- First mixing tube of a three-stage air ejector lying in a vacuum chamber. It draws chamber air into a jet at all times and passes the jet on. It also lets chamber air into the stage after it, through a one-way valve.
- Datum: the rim where the drive nozzle plugs in. The nozzle has a 17.95 mm spigot, 5 mm long, with an O-ring; its tip is 11 mm in and its jet bore is 1.3 mm.
- Valve: a loose rubber ring, 16.5 mm outside, 7.8 mm inside and 1 mm thick, that needs 1.5 mm of lift and mustn't get lost.
- Next stage: an 18 mm cup, sealed by a 16.5 x 1 mm O-ring, with a funnel 13 mm in leading to a 5.5 mm throat.
- Axial push: 68 N.
- Ejectors stand side by side at 21 mm pitch.
- 1,200 a year; taken apart by hand for cleaning.

Two air paths have to share one small turned part. Aluminium 6061-T6 bar is light and quick to turn; the cross holes and valve holes are drilled afterwards.

The nozzle plugs into an 18 mm cup, 13 mm deep. Four 4 mm holes through its wall, 9.5 mm from the rim, give 50 mm² of intake for an 11 mm² throat. The throat is 3.8 mm, behind a 60° funnel, and opens to 4.3 mm at the outlet.

Behind the cup the body narrows to 8 mm for a length of 6 mm. Chamber air enters there and reaches ten 2.5 mm holes on a 12 mm circle, which run through the flange and spigot. The rubber ring overlaps them by at least 0.7 mm on each side, even when it sits off centre. It floats on a 7.5 mm neck, and a 9 mm collar gives it 1.5 mm of lift; it is stretched over by hand.

The outlet spigot is 17.95 mm in diameter and 5 mm long, and the nose ends 2 mm before the next funnel.

The model, in OpenSCAD:

```openscad
// First stage.

$fn = 96;

GROOVE_LAND = 1.5;
CARTRIDGE_D = 20;
CUP_D = 18;
CUP_DEPTH = 13;
CUP_FLOOR = 2.5;
CUP_LEAD = 0.4;  // eases the O-ring in
CUP_LEAD_L = 1.1;
JOINT_PLAY = 0.05;
JOINT_L = 5;
JOINT_LEAD = 0.3;
STAGE_RING_D = 16.5;
STAGE_GROOVE_W = 1.5;
NOSE_L = 6;
NOSE_LAND = 0.6;
FUNNEL_ANGLE = 60;  // at the mouth of each throat
FUNNEL_FLARE = 2;
THROAT = 3.8;
MOUTH = 4.3;
TAPER = 7;
WAIST = 6;
WAIST_D = 8;
FLANGE_T = 2;
INTAKE_D = 4;  // open holes of the first stage
INTAKE_Z = 9.5;
INTAKES = 4;
VALVE_HOLE_D = 2.5;
VALVE_PCD = 12;
VALVE_HOLES = 10;
NECK_D = 7.5;  // the flap floats on the neck, behind the collar
COLLAR_D = 9;
COLLAR_T = 1;
FLAP_T = 1;
FLAP_LIFT = 1.5;
CUP_L = CUP_DEPTH + CUP_FLOOR;
STAGE_GROOVE_Z = JOINT_L - GROOVE_LAND - STAGE_GROOVE_W / 2;  // from a stage's shoulder
eps = 0.01;

function funnel_depth(flare) = flare / 2 / tan(FUNNEL_ANGLE / 2);

// An O-ring's groove, down to diameter d, with its middle at z.
module ring_groove(d, z, width) {
    translate([0, 0, z])
        linear_extrude(width, center = true)
            difference() {
                circle(CARTRIDGE_D);
                circle(d / 2);
            }
}

// Radius and z of the spigot that plugs into the next stage's cup, from its shoulder at z.
function cup_spigot(z) =
    let (r = (CUP_D - JOINT_PLAY) / 2)
    [
        [CARTRIDGE_D / 2, z],
        [r, z],
        [r, z + JOINT_L - JOINT_LEAD],
        [r - JOINT_LEAD, z + JOINT_L]
    ];

// Diffuser, throat, funnel and cup of a stage, down to the cup's rim at z = 0.
function stage_bore(length) =
    let (r = THROAT / 2)
    [
        [MOUTH / 2, length],
        [r, length - TAPER],
        [r, CUP_DEPTH + funnel_depth(FUNNEL_FLARE)],
        [r + FUNNEL_FLARE / 2, CUP_DEPTH],
        [CUP_D / 2, CUP_DEPTH],
        [CUP_D / 2, CUP_LEAD_L],
        [CUP_D / 2 + CUP_LEAD, 0]
    ];

// A mixing stage whose flange carries the flap valve of the stage after it.
module valve_stage() {
    flange = CUP_L + WAIST;
    seat = flange + FLANGE_T + JOINT_L;
    collar = seat + FLAP_T + FLAP_LIFT;
    tip = seat + NOSE_L;

    difference() {
        rotate_extrude()
            polygon(concat(
                [
                    [CARTRIDGE_D / 2, 0],
                    [CARTRIDGE_D / 2, CUP_L],
                    [WAIST_D / 2, CUP_L],
                    [WAIST_D / 2, flange],
                    [CARTRIDGE_D / 2, flange]
                ],
                cup_spigot(flange + FLANGE_T),
                [
                    [NECK_D / 2, seat],
                    [NECK_D / 2, collar],
                    [COLLAR_D / 2, collar],
                    [COLLAR_D / 2, collar + COLLAR_T],
                    [MOUTH / 2 + NOSE_LAND, tip]
                ],
                stage_bore(tip)
            ));

        ring_groove(STAGE_RING_D, flange + FLANGE_T + STAGE_GROOVE_Z, STAGE_GROOVE_W);

        for (i = [0 : VALVE_HOLES - 1])
            rotate([0, 0, i * 360 / VALVE_HOLES])
                translate([VALVE_PCD / 2, 0, flange - eps])
                    cylinder(d = VALVE_HOLE_D, h = seat - flange + 2 * eps);
    }
}

difference() {
    valve_stage();

    for (i = [0 : INTAKES - 1])
        rotate([0, 0, i * 360 / INTAKES])
            translate([CUP_D / 2, 0, INTAKE_Z])
                rotate([0, 90, 0])
                    cylinder(d = INTAKE_D, h = INTAKE_D, center = true);
}
```
